Inside a pool cleaner's pod, out of the sun, this piece leads water from a 40 mm impeller to two opposed outlets, 44 mm wide, at heights 8.5 to 37.5 mm above the dome's flat top, along Y. Two upright dividers in the cap, 1.8 mm thick at X ±7.3, split each outlet in three. It stands on the dome over an 80.2 mm hole and takes two 3.5 mm tapping screws from below at Y ±62; four more pass up through it at radius 56, on the diagonals, into cap bosses that end at height 30, and the cap, which roofs the ducts, is 146 mm across inside at its foot and 139 at height 40, with ribs down to 40.2. A pump floor 75.6 mm across lies with its top at 8.5, a half drum 74 mm across turns above it with its edge at 10.3, the handle's legs need the space beyond X ±48, no 12 mm test finger may reach the impeller, and 50,000 are made a year.

Water pressure is low and no sun gets in, so ABS is enough. One moulding forms the pump's wall and both ducts, which leaves no joints between them.

The bore is 76 mm at the bottom and widens upward, so the pump floor fits with 0.3 mm all round and the drum's edge turns with about 1 mm of gap. A sill 3 mm high in each duct laps the drum's edge by 1.2 mm and hinders leakage under it. A short spigot centres the piece in the dome's hole.

The ducts are 44 mm wide, with walls that thin from 3.4 mm at the duct's floor to 2.8 at the top. Two rows of vanes stand in each, staggered, and leave gaps of 7 mm at most, so the test finger stays out.

Four hollow columns bring the screw heads up to height 27 and bear on the cap's bosses at 30. The undersides of the ducts are cored to keep the walls even. Apart from the columns and their ribs, nothing reaches more than 41 mm to the sides.

CAD program (CadQuery, mm):

```python
"""Pump housing. The volute, its two ducts and four columns that take the cap's screws.

Z is up from the pool's floor: the dome's flat top, from which the text counts heights, is at Z = 120.
"""

from math import radians, tan
import cadquery as cq

DRAFT = 1
FINE_DRAFT = 0.6
WALL = 3
CORNER_R = WALL / 2
ROOT_R, RIB_ROOT_R = 1, 0.8  # where a wall or a rib stands on another
PILOT_D = 2.95
CLEAR_D = 3.8
BOSS_D = 7.4
DOME_TOP_Z = 120
POD_R, SHOULDER = 76, (72, 164.5)
MOUTH_W = 44
MOUTH_ZS = (128.5, 157.5)
DIVIDER_X = 7.3
VOLUTE_R, VOLUTE_Z, COLUMN_R, COLUMN_Z, HOUSING_SCREW_Y = 38, 160, 56, 150, 62
SILL_H = 3
GUARD_PITCH, GUARD_YS = 2 * DIVIDER_X, (41, 54)


def turned(*points):
    """A profile of (r, z) revolved about Z."""
    return cq.Workplane("XZ").polyline(points).close().revolve(360, (0, 0), (0, 1))


def post(d, z0, z1, angle=DRAFT):
    """A round post or core pin of diameter d at z0, narrowing toward z1."""
    return turned((0, z0), (d / 2, z0), (d / 2 - abs(z1 - z0) * tan(radians(angle)), z1), (0, z1))


def pilot(mouth, floor):
    """The cored hole for a tapping screw."""
    return post(PILOT_D, mouth, floor, FINE_DRAFT)


def bar(width, z0, z1, angle):
    """A bar along Y, of the given width at z0, its sides leaning in by the angle (out, if negative)."""
    low, high = width / 2, width / 2 - (z1 - z0) * tan(radians(angle))
    return (
        cq.Workplane("XZ")
        .polyline([(-low, z0), (low, z0), (high, z1), (-high, z1)])
        .close()
        .extrude(POD_R, both=True)
    )


def around(tool, count, start=0, radius=0):
    """Copies of a solid, turned about Z."""
    return (
        cq.Workplane("XY")
        .polarArray(radius, start, 360, count)
        .eachpoint(lambda loc: tool.val().moved(loc))
    )


def level(shape, z, x=POD_R, y=POD_R):
    """A shape's edges that lie at the height z, within x and y of the middle."""
    return shape.edges(cq.selectors.BoxSelector((-x, -y, z - 0.1), (x, y, z + 0.1), boundingbox=True))


def upright(shape, z0, z1):
    """A shape's edges that run from the height z0 to z1."""
    return shape.edges().filter(
        lambda edge: all(
            abs(a - b) < 0.001
            for a, b in zip(sorted((edge.startPoint().z, edge.endPoint().z)), (z0, z1))
        )
    )


def pod(inset):
    """The cap's outside up to its shoulder, set in by inset."""
    r, z = SHOULDER[0] - 0.95 * inset, SHOULDER[1] - 0.4 * inset
    return turned((0, DOME_TOP_Z), (POD_R - inset, DOME_TOP_Z), (r, z), (0, z))


floor, duct_w = MOUTH_ZS[0], MOUTH_W + 2 * WALL + 1
housing = (
    bar(duct_w, DOME_TOP_Z, VOLUTE_Z, FINE_DRAFT)
    .intersect(pod(WALL + 0.3))
    .intersect(post(2 * (POD_R - WALL - 0.5), DOME_TOP_Z, VOLUTE_Z, 0))
    .union(post(2 * (VOLUTE_R + 3), DOME_TOP_Z, VOLUTE_Z, FINE_DRAFT))
)
housing = (
    upright(housing, DOME_TOP_Z, VOLUTE_Z)
    .filter(lambda edge: duct_w / 2 < abs(edge.Center().y) < VOLUTE_R)
    .fillet(ROOT_R)
)

rib = (
    cq.Workplane("XY", origin=(0, 0, DOME_TOP_Z))
    .center((VOLUTE_R + COLUMN_R) / 2, 0)
    .rect(COLUMN_R - VOLUTE_R, 2.2)
    .extrude(COLUMN_Z - 5 - DOME_TOP_Z, taper=FINE_DRAFT)
)
housing = housing.union(around(post(13.4, DOME_TOP_Z, COLUMN_Z), 4, 45, COLUMN_R)).union(around(rib, 4, 45))
housing = upright(housing, DOME_TOP_Z, COLUMN_Z - 5).fillet(ROOT_R)

housing = (
    housing.union(post(2 * VOLUTE_R + 3.8, DOME_TOP_Z, DOME_TOP_Z - WALL, 4))
    .cut(around(post(9, DOME_TOP_Z, COLUMN_Z - WALL), 4, 45, COLUMN_R))
    .cut(around(post(CLEAR_D, COLUMN_Z - WALL, COLUMN_Z, 0), 4, 45, COLUMN_R))
    .cut(bar(MOUTH_W, floor, VOLUTE_Z, -FINE_DRAFT).edges("|Y and <Z").fillet(CORNER_R))
)

# Guide vanes that carry on the outlet's dividers, and the cored underside of each duct
under = (
    cq.Sketch()
    .circle(POD_R - 2 * WALL - 0.6)
    .circle(VOLUTE_R + WALL, mode="s")
    .rect(MOUTH_W + 1, 2 * POD_R, mode="i")
    .vertices()
    .fillet(CORNER_R)
)
core = (
    cq.Workplane("XY", origin=(0, 0, DOME_TOP_Z))
    .placeSketch(under)
    .extrude(floor - WALL - DOME_TOP_Z, taper=3)
    .cut(around(post(BOSS_D, DOME_TOP_Z, floor - WALL, -3), 2, 90, HOUSING_SCREW_Y))
)
housing = level(housing.cut(core), floor - WALL).fillet(RIB_ROOT_R)

vane_y0, vane_y1 = 52, SHOULDER[0] - WALL - 0.3
vanes = (
    cq.Sketch()
    .rarray(2 * DIVIDER_X, vane_y0 + vane_y1, 2, 2)
    .rect(2, vane_y1 - vane_y0)
    .reset()
    # A second row, staggered, leaves gaps of 7 mm at most and keeps fingers from the impeller
    .rarray(GUARD_PITCH, sum(GUARD_YS), 3, 2)
    .rect(2, GUARD_YS[1] - GUARD_YS[0])
    .reset()
    .vertices()
    .fillet(0.9)
)
housing = housing.union(
    cq.Workplane("XY", origin=(0, 0, floor))
    .placeSketch(vanes)
    .extrude(MOUTH_ZS[1] - floor, taper=FINE_DRAFT)
)
housing = level(housing, floor, 20, 70).fillet(RIB_ROOT_R)

housing = (
    housing.union(post(2 * VOLUTE_R + 5, floor, floor + SILL_H, 20))  # a sill that laps the half drum's edge
    .cut(post(2 * VOLUTE_R, DOME_TOP_Z - WALL, VOLUTE_Z, -FINE_DRAFT))
    .cut(around(pilot(DOME_TOP_Z, floor - 1), 2, 90, HOUSING_SCREW_Y))
)

result = housing
```
